A stand that raises microplates on a pipetting robot's deck, so that the pipette can reach them. Datum: centre of its place, at the deck's surface; X across, Y along, Z up.

1. Below is a pocket 86.2 × 128.4 mm and 3 mm deep, with relieved corners. The stand drops in by hand and stays by its weight.
2. On top, at Z 60, stands ware with an 85.48 × 127.76 mm foot. Fingers must be able to grip its sides.
3. Eight steel pins, 2.5 m6 × 12 mm, stand 6 mm proud round the ware, at (±34, ±65.4) and (±44.3, ±55).
4. Some ware has a block of 76 × 116 mm that hangs 14 mm below its foot.
5. Neighbouring stands are 104 mm away in X and 153 mm in Y.
6. Fitting tips can press down with 80 N.
7. Wiped with 70% ethanol. 400 a year.

Seen from above, the stand has the same shape at every height, so I extrude the section in 6063, saw it, and mill only the foot and the pin holes. It is anodised against the ethanol.

The section is a frame, 94 × 136 mm outside, with an 80 × 120 mm opening right through. That takes the hanging block with 2 mm to spare on each side and keeps the stand light. The walls are 3.5 mm at the long sides and 4.5 mm at the ends, ample for 80 N.

The full width is needed only near the corners, where the pins stand. Between them the long sides draw in to X ±43.5, less than 1 mm past the ware, so fingers reach it.

The milled foot is 86.0 × 128.2 mm and 3 mm deep, 0.1 mm clear all round in its pocket. The pin holes are 2.48 mm and 6 mm deep, for a press fit, with a smaller drill's run-on below.

CAD program (build123d, mm):

```python
"""Tall adapter."""

from build123d import *

CUT = Mode.SUBTRACT
SBS_R = 3.2
NEST_W = 86.2
NEST_L = 128.4
NEST_DEEP = 3
ADAPTER_W = 94
ADAPTER_L = 136
ADAPTER_BORE = (80, 120)
TALL = 60
PIN_D, PIN_HOLE, PIN_DEEP = 2.5, 2.48, 6


def grid(dx, dy, z=0, nx=2, ny=2):
    return [Pos((i - (nx - 1) / 2) * dx, (j - (ny - 1) / 2) * dy, z) for j in range(ny) for i in range(nx)]


def on(frames, places):
    """Each of the places in each of the frames."""
    return [f * p for f in (frames if isinstance(frames, list) else [frames]) for p in places]


def lift(places, height):
    return on(places, [Pos(0, 0, height)])


NEST_PINS = grid(68, 128.3 + PIN_D) + grid(86.1 + PIN_D, 110)  # SBS nest: 128.3 x 86.1 between the pins


def span(size):
    return -size / 2, size / 2


def block(xs, ys, zs, mode=Mode.ADD):
    with Locations((xs[0], ys[0], zs[0])):
        Box(xs[1] - xs[0], ys[1] - ys[0], zs[1] - zs[0], align=Align.MIN, mode=mode)


def drill(places, d, depth):
    with Locations(*places):
        Cylinder(d / 2, depth, align=(Align.CENTER, Align.CENTER, Align.MAX), mode=CUT)


def slab(w, l, r, zs, centre=(0, 0), mode=Mode.ADD):
    with BuildSketch(Pos(*centre, zs[0])) as outline:
        RectangleRounded(w, l, r)
    extrude(outline.sketch, zs[1] - zs[0], mode=mode)


def prism(plane, corners, ends, mode=Mode.ADD):
    """An outline of corners (u, v) or (u, v, radius), between two offsets of the plane."""
    with BuildSketch(plane.offset(ends[0])) as outline:
        Polygon(*[c[:2] for c in corners], align=None)
        for u, v, r in (c for c in corners if len(c) == 3):
            fillet(outline.vertices().sort_by_distance((u, v, 0))[0], r)
    extrude(outline.sketch, ends[1] - ends[0], dir=plane.z_dir, mode=mode)


height = TALL

w, l = ADAPTER_W / 2, ADAPTER_L / 2
quarter = [(w - 3.5, 45, 8.5), (w, 49, 3), (w, l - 5, 2), (w - 5, l, 2), (30, l, 3), (26, l - 3.5, 8.5)]
half = quarter + [(-x, y, r) for x, y, r in quarter[::-1]]
with BuildPart() as part:
    prism(Plane.XY, half + [(-x, -y, r) for x, y, r in half], (0, height))
    drill(grid(76, ADAPTER_L + 16, height), 17, height)  # shallow flutes
    slab(NEST_W - 0.2, NEST_L - 0.2, SBS_R, (-NEST_DEEP, 0))  # a close foot for the SBS nest
    block(*map(span, ADAPTER_BORE), (-NEST_DEEP, height), CUT)
    drill(lift(NEST_PINS, height), PIN_HOLE, PIN_DEEP)
    drill(lift(NEST_PINS, height), PIN_D - 0.2, PIN_DEEP + 1)

result = part.part
```
